The piece turns a piston's stroke into the opening and closing of two gripper fingers. Positions are along the axis from the cylinder's floor, forwards positive, with the fingers closed.

The piston's 6 mm socket ends at -11.95, where an M3 bolt enters 5 mm. A rod seal for 6 mm sits at 1.5 to 4, a 6 mm guide hole runs from 4 to 9.5, and a pocket 30 x 10 mm opens from there. The finger soles stand at 18.5. Each finger has a T-slot 2.75 thick and 7.8 wide, 39° from the axis, behind hooks 2.3 thick with 3.8 between them. The slots' inner faces would meet on the axis at 24.4.

Stroke is 8.95 mm forwards, and a rubber boot's inside lies at 30.55. Push 121 N, pull 104 N, 90 cycles a minute, greased for life. Yearly need: 1,500.

An arrowhead with a T-rail on each flank can both push and pull the fingers. I make head and rod in one piece of C45: the head milled from flat bar, the shank turned, then all hardened, ground and hard chromed so that the seal's track does not rust.

The head is 25 mm wide, 7 mm thick and 11.5 mm long. Its rails are 2.6 mm thick, and the tracks behind them 3.2 mm wide, which lets a grinding wheel in and clears the 2.3 mm hooks. The web between the tracks is 2.6 mm.

Closed, 3.8 mm of rail is engaged. The pull puts 104 / 2 / sin 39° = 83 N on each rail, about 10 MPa on the hooks. The rails end in slim tails that find the slots at assembly.

The shank is 5.94 mm, with a rounded relief behind the head and an M3 thread 6 mm deep in its end.

The part in CadQuery (millimetres):

```python
"""Wedge cam. Origin: the middle of the arrowhead's rear face, 10 mm ahead of the cylinder's floor when closed.

CAM_Z, APEX_Z and PISTON_Z count from 27 mm (BORE_L) behind that floor.
"""

from math import cos, radians, sin, tan
import cadquery as cq

CLOSED_GAP, OPEN_GAP = 14.5, 29
FINGER_STROKE = (OPEN_GAP - CLOSED_GAP) / 2
WEDGE = 39  # the rails' angle to the bore
RATIO = tan(radians(WEDGE))
PISTON_STROKE = FINGER_STROKE / RATIO
RUNNING_PLAY = 0.06  # of rod and finger guide
ROOT_R = 0.5  # in the inside corners of hardened steel
M3 = (3, 0.5)
TAP_LEAD = 2  # pitches that a bottoming tap runs past the full thread
MOUTH, SMALL_MOUTH = 0.3, 0.2  # chamfers on holes
LEAD_IN, LEAD_IN_L = 0.3, 0.5  # chamfer wherever a seal or a fit enters
ROD_D = 6
BORE_L = 27
CAM_Z, CAM_L, CAM_W, CAM_T, CAM_WEB = 37, 11.5, 25, 7, 2.6  # arrowhead; its rails end in slim tails that find the fingers' slots
APEX_Z = 51.5  # where the rails' inner flanks would meet
RAIL_W, TRACK_W, RAIL_CHAMFER = 2.6, 3.2, 0.5  # wide enough for a grinding wheel
SHANK_THREAD, SHANK_DRILLED = 6, 8
PISTON_L = 10
PISTON_Z = BORE_L - PISTON_STROKE - PISTON_L
SOCKET_L = 3
SHANK_L = CAM_Z - (PISTON_Z + PISTON_L - SOCKET_L)


def tap_drill(thread):
    return thread[0] - thread[1]


def tap_depth(thread, length):
    """How deep the tap goes for that length of full thread."""
    return length + TAP_LEAD * thread[1]


def point_length(d, angle=118):
    return d / 2 / tan(radians(angle / 2))


def half_section(*corners):
    """The outline of a round piece, from (diameter, z) corners."""
    return cq.Workplane("XZ").polyline([(d / 2, z) for d, z in corners]).close()


def tapped(thread, length, depth, mouth=MOUTH, angle=118):
    """The room of a chamfered hole under z = 0 with that length of full thread, drilled to depth."""
    d, core, end = thread[0], tap_drill(thread), tap_depth(thread, length)
    return half_section(
        (0, 0), (d + 2 * mouth, 0), (d, -mouth), (d, -end), (core, -end), (core, -depth), (0, -depth - point_length(core, angle))
    ).revolve(360, (0, 0), (0, 1))


def on_track(along, across):
    """(x, z) from the apex: along the +X rail toward the rear, and across it outward from its inner flank."""
    a = radians(WEDGE)
    return along * sin(a) + across * cos(a), across * sin(a) - along * cos(a)


def across_rail(x, z):
    """The plane square to the +X rail through an apex; its x runs outward from the rail's inner flank."""
    (ax, az), (nx, nz) = on_track(0, 1), on_track(1, 0)
    return cq.Plane(origin=(x, 0, z), xDir=(ax, 0, az), normal=(nx, 0, nz))


def cam_outline():
    """The right half of the arrowhead, (x, z) from the middle of its rear face."""
    apex, rail = APEX_Z - CAM_Z, RAIL_W / cos(radians(WEDGE))
    return [(CAM_W / 2, 0), (CAM_W / 2, apex - (CAM_W / 2 - rail) / RATIO), (rail + (apex - CAM_L) * RATIO, CAM_L)]


shank_d = ROD_D - RUNNING_PLAY
cam = cq.Workplane("XZ").polyline([(0, 0), *cam_outline(), (0, CAM_L)]).close().extrude(CAM_T / 2, both=True)

# A track in each face leaves a chamfered T-rail along the flank
track_y = (CAM_WEB + CAM_T) / 2
track_section = (
    cq.Sketch()
    .push([(-TRACK_W / 2, -track_y), (-TRACK_W / 2, track_y)])
    .rect(TRACK_W, CAM_T)
    .reset()
    .vertices()
    .fillet(ROOT_R)
    .reset()
)
rail_plane = across_rail(0, APEX_Z - CAM_Z)
tracks = cq.Workplane(rail_plane).placeSketch(track_section).extrude(CAM_W, both=True)
chamfers = (
    cq.Workplane(rail_plane)
    .pushPoints([(x, y) for x in (0, RAIL_W) for y in (-CAM_T / 2, CAM_T / 2)])
    .polygon(4, 2 * RAIL_CHAMFER)
    .extrude(CAM_W, both=True)
)
cam = cam.cut(tracks).cut(chamfers).mirror("YZ", union=True)

# Shank, which is the piston rod, with a round relief behind the head
shank = (
    cq.Workplane("XZ")
    .moveTo(0, 0)
    .lineTo(0, -SHANK_L)
    .lineTo(shank_d / 2 - LEAD_IN, -SHANK_L)
    .lineTo(shank_d / 2, LEAD_IN_L - SHANK_L)
    .lineTo(shank_d / 2, -2 * ROOT_R)
    .threePointArc((shank_d / 2 - ROOT_R, -ROOT_R), (shank_d / 2, 0))
    .close()
    .revolve(360, (0, 0), (0, 1))
)
thread_room = (
    tapped(M3, SHANK_THREAD, SHANK_DRILLED, SMALL_MOUTH)
    .rotate((0, 0, 0), (1, 0, 0), 180)
    .translate((0, 0, -SHANK_L))
)

result = cam.union(shank).cut(thread_room)
```
